- A fixed end stop for the carriage of a motor-driven lift; it works only when a limit switch has been missed.
- Datum: the inner face of the frame's end plate, which the stop stands on, square to it.
- An M5 screw comes through the plate on the stop's axis and reaches 11.5 mm past the face.
- The free end carries a bought urethane buffer: 18 mm in diameter, 8 mm thick, with an M5 stud 8 mm long. The carriage must meet the buffer 73 mm from the datum.
- Load: up to 4 kN, straight along the axis.
- The base plate lies 14 mm below the axis, and a rail 15 mm to one side.
- Clean-room air, no paint or rust. 200 a year.

A blow along the axis only squeezes this part, so plastic is enough. I take acetal rod: it needs no finish, can't rust and holds an M5 thread directly, as the screws merely keep things in place.

The length is 73 − 8 = 65 mm. The diameter is the buffer's own 18 mm, so the buffer is backed right across. At the threads 235 mm² remain, and 4 kN gives 17 MPa, well under acetal's yield of about 60. The rod shortens by some 0.4 mm, so the stopping point stays predictable.

On the lathe it is faced, chamfered by 0.5 mm and tapped at both ends: 16 mm deep for the plate's screw, 9.5 for the stud.

CAD program (build123d, mm):

```python
"""Long stop."""

import math
from build123d import *

EDGE = 0.5  # chamfer on outlines and lead-ins
DRILL_POINT = 118
PITCH = {3: 0.5, 4: 0.7, 5: 0.8, 6: 1, 8: 1.25, 10: 1, 16: 1.5}  # M10 x 1 and M16 x 1.5 are fine threads
PLATE_T = 19
CARRIAGE_X = 151
CARRIAGE_L = 62
TRAVEL = (-28, 35)
STOP_D = 18
STOP_THREAD = 16
BUFFER_T = 8
BUFFER_THREAD = 9.5
LONG_STOP_L = CARRIAGE_X - CARRIAGE_L / 2 + TRAVEL[0] - PLATE_T - BUFFER_T
X = Vector(1, 0, 0)
Y = Vector(0, 1, 0)


def facing(normal, level, points):
    """Places on a face that looks along normal, at that coordinate; points give the other two, in x, y, z order."""
    k = [abs(v) for v in normal].index(1)
    return [Plane((*p[:k], level, *p[k:]), x_dir=Y if k == 0 else X, z_dir=normal).location for p in points]


def sink(*steps):
    """Cuts a round hole of (radius, depth) steps at each current location."""
    section = Face(Wire.make_polygon([(0, 0, 0), *((r, 0, -depth) for r, depth in steps), *([(0, 0, -steps[-1][1])] if steps[-1][0] else [])]))
    add(Solid.revolve(section, 360, Axis.Z), mode=Mode.SUBTRACT)


def point_length(d):
    return d / 2 / math.tan(math.radians(DRILL_POINT / 2))


def core_hole(m, thread):
    """Tap drill, and its depth at full diameter."""
    return round(m - PITCH[m], 1), thread + 2 * PITCH[m]


def tapped(m, thread):
    d, depth = core_hole(m, thread)
    sink((m / 2, 0), (m / 2, thread), (d / 2, thread), (d / 2, depth), (0, depth + point_length(d)))


def outline(corners):
    """A face from (u, v) or (u, v, radius) corners."""
    with BuildSketch() as sketch:
        with BuildLine():
            Polyline(*(c[:2] for c in corners), close=True)
        make_face()
        for u, v, radius in (c for c in corners if len(c) > 2):
            fillet(sketch.vertices().sort_by_distance((u, v, 0))[0], radius)
    face = sketch.sketch.face()
    return face if face.normal_at().Z > 0 else -face


def turned(profile, axis=Axis.X, mode=Mode.ADD):
    """Revolves a closed profile of (place along the axis, diameter)."""
    flat = outline([(s, d / 2, *rest) for s, d, *rest in profile])
    revolve(flat if axis == Axis.X else Plane.ZX * flat, axis, mode=mode)


length = LONG_STOP_L

with BuildPart() as stop:
    turned([(0, 0), (0, STOP_D - 2 * EDGE), (EDGE, STOP_D), (length - EDGE, STOP_D), (length, STOP_D - 2 * EDGE), (length, 0)])
    with Locations(facing(-X, 0, [(0, 0)])):
        tapped(5, STOP_THREAD)
    with Locations(facing(X, length, [(0, 0)])):
        tapped(5, BUFFER_THREAD)

result = stop.part
```
